This piece holds the top of a post that bridges a robot's scanner slot at the front left corner. It wraps the corner of the cover above the slot. Take sizes from the post's axis, at the flat underside of that cover.

- At that level the cover's front face is 8 mm ahead and its side face 18 mm outboard. Both lean outward by 5° going up.
- The cover's upright corner is rounded 4 mm at the underside and about 7.5 mm at 38 mm up. Its lower rim is rounded 4 mm.
- Post: a pin 9.9 mm across and 2.8 mm long, pointing up, on a 14 mm shoulder that lies 3 mm below the cover's underside.
- Two M3 screws, 26 mm up: one in the front face, 16 mm inboard; one in the side face, 23 mm behind.
- It may hang 4 mm into the slot at most.
- In plain view; knocks and splashes.
- 500 a year.

Here the cover itself lies behind the whole part, so the cap can be a plain skin: the cover's own corner, offset outward by 3 mm. It touches the cover everywhere, which backs it up against knocks, and needs no ribs at its screws.

The skin turns under the cover as a 3 mm floor. A 10 mm hole in that floor takes the post's pin, and the floor rests on the post's shoulder. It hangs 3 mm into the slot, within the 4 mm allowed.

ABS is tough enough for a corner that gets knocked, and moulding gives the visible double curve in one shot. The cover's 5° lean is ample draft, so the part leaves a simple two-part mould. The two screw holes run across the draw and are drilled afterwards in a jig. The cap reaches 38 mm up the cover and narrows toward the top.

CAD program (FreeCAD, mm):

```python
"""Left upper cap, in the robot's axes: x to its left, y rearward, z up. The post's axis meets the cover's underside at (184, -235, 320)."""

import math
import FreeCAD as App
import Part
from FreeCAD import Vector

X, Y, Z = Vector(1, 0, 0), Vector(0, 1, 0), Vector(0, 0, 1)
WALL = 3
CLEARANCE = {3: 3.4, 4: 4.5, 4.2: 4.6, 5: 5.5, 6: 6.6, 8: 9}
BELT_Z = 320
STRIP_Z = 397
POST_AT = (184, -235)
POST_PIN = 10
UPPER_CAP_TOP = 358
CAP_SCREW_Z = (244, 346)
BELT_PLAN, BELT_SLOPE = [(209, -250, 11), (209, 260, 11)], 0.09


def belt_outline(z, by):
    """The belt's rounded outline at a height, moved inward; its arcs keep their centres."""
    (x, front, radius), (_, back, _) = BELT_PLAN
    cx, y0, y1 = x - radius, front + radius, back - radius
    r = radius - by + (z - STRIP_Z) * BELT_SLOPE
    arcs = []
    for center, start in ((Vector(cx, y0, z), -90), (Vector(cx, y1, z), 0),
                          (Vector(-cx, y1, z), 90), (Vector(-cx, y0, z), 180)):
        angles = [math.radians(start + turn) for turn in (0, 45, 90)]
        arcs.append([center + Vector(r * math.cos(a), r * math.sin(a), 0) for a in angles])
    edges = []
    for i, arc in enumerate(arcs):
        edges.append(Part.Arc(*arc).toShape())
        edges.append(Part.LineSegment(arc[2], arcs[(i + 1) % 4][0]).toShape())
    return Part.Wire(edges)


def rim(part, height):
    """The edges that lie wholly at one height."""
    return [e for e in part.Edges
            if abs(e.BoundBox.ZMin - height) < 0.01 and abs(e.BoundBox.ZMax - height) < 0.01]


def hole(point, way, d, depth, start=-0.5):
    """A hole's cylinder, which goes in against the given way."""
    way = Vector(way).normalize()
    return Part.makeCylinder(d / 2, depth - start, point - way * depth, way)


def on_wall(point, normal, z):
    """A point on the cap's drafted outer wall, and the wall's outward normal there."""
    by = -WALL - (z - STRIP_Z) * BELT_SLOPE
    return Vector(point[0], point[1], z) - normal * by, normal - Z * BELT_SLOPE


UPPER_CAP_SCREWS = [on_wall(p, n, CAP_SCREW_Z[1])
                    for p, n in (((168, BELT_PLAN[0][1]), -Y), ((BELT_PLAN[0][0], -212), X))]


def belt_form(by=0):
    form = Part.makeLoft([belt_outline(z, by) for z in (BELT_Z + by, STRIP_Z + 20)], True, True)
    return form.makeFillet(4 - by, rim(form, BELT_Z + by))


def upper_cap_keep():
    """It narrows upward."""
    wires = []
    for x, y, z in ((147, -190, 290), (152, -196, UPPER_CAP_TOP)):
        corners = [(x, -290), (250, -290), (250, y), (182, y), (x, -222)]
        wires.append(Part.makePolygon([Vector(u, v, z) for u, v in corners + corners[:1]]))
    return Part.makeLoft(wires, True, True)


part = belt_form(-WALL).cut(belt_form())
part = part.common(upper_cap_keep())
part = part.cut(hole(Vector(*POST_AT, BELT_Z + 1), Z, POST_PIN, WALL + 2))
for point, way in UPPER_CAP_SCREWS:
    part = part.cut(hole(point, way, CLEARANCE[3], 5))

result = part
Part.show(result)
```
